A quarter turn of a door handle must release three latch points at once: one beside the handle and two at the ends of long rods. This part sits on the handle's spindle and does all three. Two doors per cabinet make 400 a year.

From the spindle's axis:
- The spindle ends in an 8 mm square, 2.8 mm long, with an M5 thread in its end. Behind the square is a 12 mm round shoulder, and the M5 end screw has a 12.2 mm toothed washer under its 9.5 mm head.
- Each rod hangs on a 6 mm pin and must be drawn 20 mm towards the spindle in 90 degrees. One rod goes up, one down.
- The fixed keeper's finger stands 32 to 35 mm to one side. Its pocket is 13.5 mm below the axis at the bottom and open upward.
- The door's edge flange is 34.5 mm away on the other side, and the part must turn past it.

Someone may pull on the shut door with 300 N, and this point may have to hold it alone.

All three motions come from one flat plate. An upright arm has two 6.3 mm pin holes 20 mm from the axis, so a quarter turn draws each rod by 20 mm. The arm's ends are 29 mm out and pass the door's flange with 5.5 mm to spare.

A tongue 26 mm wide reaches 46 mm to the side, 11 mm past the keeper's finger. In the shut position its lower edge is 0.5 mm above the pocket's floor.

The plate is 3 mm thick, 0.2 mm more than the square is long, so the end screw clamps it. The 8.2 mm square hole leaves 0.1 mm a side.

With 300 N at the finger, the tongue bends where it leaves the arm: 300 × 24.5 / 39 mm³ = 188 MPa. That is too near the yield of mild steel, so I use C45. It is laser-cut, tumbled to take off the burr, and zinc-plated, as the tongue and pins rub.

CAD program (CadQuery, mm):

```python
"""Latch cam."""

import cadquery as cq

PIN_HOLE = 6.3
LINK_T = 3
CRANK = 20
TONGUE = 46
TONGUE_W = 26
SQUARE = 8

link = cq.Workplane("XZ").slot2D(2 * CRANK + 18, 18, 90).extrude(-LINK_T)
tongue = (
    cq.Workplane("XZ")
    .center((TONGUE - TONGUE_W / 2) / 2, 0)
    .slot2D(TONGUE + TONGUE_W / 2, TONGUE_W)
    .extrude(-LINK_T)
)

result = (
    link.union(tongue)
    .pushPoints([(0, 0)])
    .rect(SQUARE + 0.2, SQUARE + 0.2)
    .cutBlind(-LINK_T)
    .pushPoints([(0, CRANK), (0, -CRANK)])
    .circle(PIN_HOLE / 2)
    .cutBlind(-LINK_T)
)
```
